Under the body of a quadcopter hangs a tray for the battery, with the payload strapped to it as well. Please design the tray.

It is held at four posts, 5 mm in diameter and tapped M3, on a pattern of 55 mm across by 70 mm along, centred on the tray. The battery lies lengthwise between the posts. It is up to 45 mm wide and is held by hook-and-loop straps 20 to 25 mm wide, which must suit narrower packs too. Leads need tying down near the posts. The landing legs pass 65 mm to either side of the centre at this height.

Battery and payload weigh 0.95 kg together. A 3 g pull-out makes that 28 N, pulling the tray away from its posts. It works outdoors, over wet grass. We build 400 aircraft a year, with one tray each.

A flat sheet on four posts is enough, so I rout it from 2 mm phenolic laminate: 64 x 87 mm with 7 mm corners, well inside the legs.

Strap width sets the slots. Each is 31 mm long and 4 mm wide with round ends, which leaves 27 mm straight for a 25 mm strap. Five stand side by side at 10.8 mm pitch in each of two rows. The outer ones are 43 mm apart between centres, so the widest pack leaves 1.1 mm of slot for the strap on each side, which has to be tried. The inner ones draw a strap round narrower packs.

A cross slot of 46 x 2.4 mm makes the middle the weakest section, with 18 mm of sheet left. With all 28 N at the centre, 28 x 70 / 4 = 490 N mm over 12 mm³ gives 41 MPa. In 1.5 mm sheet it would be 73 MPa, too near the laminate's 100 or so.

A 3.2 mm hole beside each post hole takes a cable tie.

The model, in FreeCAD:

```python
"""Battery tray."""

import FreeCAD as App
import Part
from FreeCAD import Vector

THICK_SHEET = 2
M3_CLEAR = 3.2
TRAY_W, TRAY_L, TRAY_FILLET, TRAY_PITCH = 64, 87, 7, (55, 70)
TRAY_SLOTS, TRAY_SLOT_PITCH, TRAY_SLOT_W, TRAY_SLOT_L, TRAY_SLOT_Y = 5, 10.8, 4, 31, 21.5
TRAY_CROSS_W, TRAY_CROSS_L = 2.4, 46
TRAY_TIE_PITCH = (TRAY_PITCH[0], 59)  # a tie hole beside each post


def corners(pitch_x, pitch_y):
    """The four corners of a centred hole pattern."""
    return [(i * pitch_x / 2, j * pitch_y / 2) for i, j in ((-1, -1), (1, -1), (1, 1), (-1, 1))]


def slot(length, width):
    """A round-ended slot along x, centred on the origin, as thick as the sheet."""
    r = width / 2
    c = length / 2 - r
    edges = [
        Part.LineSegment(Vector(-c, -r, 0), Vector(c, -r, 0)).toShape(),
        Part.Arc(Vector(c, -r, 0), Vector(c + r, 0, 0), Vector(c, r, 0)).toShape(),
        Part.LineSegment(Vector(c, r, 0), Vector(-c, r, 0)).toShape(),
        Part.Arc(Vector(-c, r, 0), Vector(-c - r, 0, 0), Vector(-c, -r, 0)).toShape(),
    ]
    return Part.Face(Part.Wire(edges)).extrude(Vector(0, 0, THICK_SHEET))


TRAY_POSTS = corners(*TRAY_PITCH)

tray = Part.makeBox(TRAY_W, TRAY_L, THICK_SHEET, Vector(-TRAY_W / 2, -TRAY_L / 2, 0))
tray = tray.makeFillet(TRAY_FILLET, [e for e in tray.Edges if abs(e.BoundBox.ZLength - THICK_SHEET) < 1e-3])

cuts = []
upright = slot(TRAY_SLOT_L, TRAY_SLOT_W).rotated(Vector(0, 0, 0), Vector(0, 0, 1), 90)
for i in range(TRAY_SLOTS):
    x = (i - (TRAY_SLOTS - 1) / 2) * TRAY_SLOT_PITCH
    for y in (-TRAY_SLOT_Y, TRAY_SLOT_Y):
        cuts.append(upright.translated(Vector(x, y, 0)))
cuts.append(slot(TRAY_CROSS_L, TRAY_CROSS_W))
for x, y in TRAY_POSTS + corners(*TRAY_TIE_PITCH):
    cuts.append(Part.makeCylinder(M3_CLEAR / 2, THICK_SHEET, Vector(x, y, 0)))

result = tray.cut(cuts)
Part.show(result)
```
